A small humanoid robot has two motors in each knee, one above the other. This piece joins them into one rigid link. Both knees use it: 20 a year.

Datum: the upper motor's axis, along x; y to the back, z up; mm.

- Motors: cases 33 long in x, centred, and 21 high. The axes are 22 apart, the second below the first. The cases reach forward to y = -30.5.
- M2 threads, 6 deep, in both end faces of each case, at y = -15 and -26, 7.5 above and below its axis.
- On one end of each motor turns a horn with a collar of 21.6 diameter, close to the case. Left and right knees have it on opposite ends.
- Thigh and shin forks swing past at x = ±21.5; screw heads must stay inside.
- A kneeling pad is screwed to the front by four M2 screws, 26 apart across and 35 in height, centred between the axes.
- Each motor can stall at 4 N m.

The motors offer threads on both end faces, so a channel that grips them from the front holds both at once. I fold it from 2 mm 5052 aluminium. It is 33.2 mm wide inside: the cases slide in with 0.2 mm of play, and the screws draw the flanges onto them.

The flanges stop at y = -11.3, 0.5 mm short of the horn's collar. They do so on both sides, so one piece serves either knee. Each motor gets two screws a side, set diagonally, 9.3 mm from their common middle. At stall each carries 4 / (4 x 0.0093) = 108 N, or 27 MPa of bearing pressure in the 2 mm sheet. With M2 pan heads the width is 40.4 mm, inside the forks' 43 mm.

The front web is tapped for the pad; 2 mm gives five M2 threads. The edges of these four holes lie only 0.6 mm from where the bends begin, and folding would pull them oval if they were cut in the flat sheet. So I have them drilled and tapped after folding, from the front and centred between the flanges; it takes one more clamping for each piece. An 18 x 28 mm window between these holes saves weight.

The model, in OpenSCAD:

```openscad
// Knee bracket. Holds the two knee servos one above the other.

$fn = 96;
eps = 0.01;

SHEET = 2;
M2 = 2;
M2_CLEAR = 2.2;
SERVO_W = 21;
SERVO_H = 33;
SERVO_ROWS = [15, 26];
FACE_PITCH = 7.5;
HORN_RISE = 5;
CASE = SERVO_H / 2;
FLANK = SERVO_W / 2;
SPAN = CASE + HORN_RISE;  // half the inner width of the thigh and shin forks
CRADLE_PLAY = 0.2;  // of a servo's case in a bent channel, until its screws draw the flanges in
CRADLE = CASE + CRADLE_PLAY / 2;  // half the inner width of this bracket
KNEE_GAP = 22;
KNEE_WEB = 32.5;
KNEE_PAD_HOLES = [26, 35];

KNEE_SCREWS = [
    [-SERVO_ROWS[0], FACE_PITCH],
    [-SERVO_ROWS[1], -FACE_PITCH],
    [-SERVO_ROWS[1], FACE_PITCH - KNEE_GAP],
    [-SERVO_ROWS[0], -FACE_PITCH - KNEE_GAP]
];
KNEE_FACE = -KNEE_WEB - SHEET;

low = -KNEE_GAP - FLANK;
high = FLANK;

module oblong(us, vs, radius) {
    offset(r = radius) offset(delta = -radius)
        translate([us[0], vs[0]])
            square([us[1] - us[0], vs[1] - vs[0]]);
}

// The section of a bent channel, open toward +y.
module channel() {
    difference() {
        oblong([-CRADLE - SHEET, CRADLE + SHEET], [KNEE_FACE, 0], 2 * SHEET);
        oblong([-CRADLE, CRADLE], [-KNEE_WEB, 10], SHEET);
    }
}

// The outline of the flanges in y-z, with rounded front corners.
module flange() {
    oblong([KNEE_FACE - 2 * SHEET, -11.3], [low, high], 2);
}

difference() {
    intersection() {
        linear_extrude(80, center = true) channel();
        rotate([90, 0, 90]) linear_extrude(2 * SPAN, center = true) flange();
    }

    // servo screws, through both flanges
    for (at = KNEE_SCREWS)
        translate([0, at[0], at[1]])
            rotate([0, 90, 0])
                cylinder(d = M2_CLEAR, h = 2 * (CRADLE + SHEET + eps), center = true);

    // drilled and tapped after folding, as the bends begin 0.6 from their edges
    for (i = [-1, 1], j = [-1, 1])
        translate([i * KNEE_PAD_HOLES[0] / 2, KNEE_FACE - eps, -KNEE_GAP / 2 + j * KNEE_PAD_HOLES[1] / 2])
            rotate([-90, 0, 0])
                cylinder(d = M2, h = SHEET + 2 * eps);

    // window in the web
    translate([0, -KNEE_WEB + eps, -KNEE_GAP / 2])
        rotate([90, 0, 0])
            linear_extrude(SHEET + 2 * eps)
                oblong([-9, 9], [-14, 14], 3);
}
```
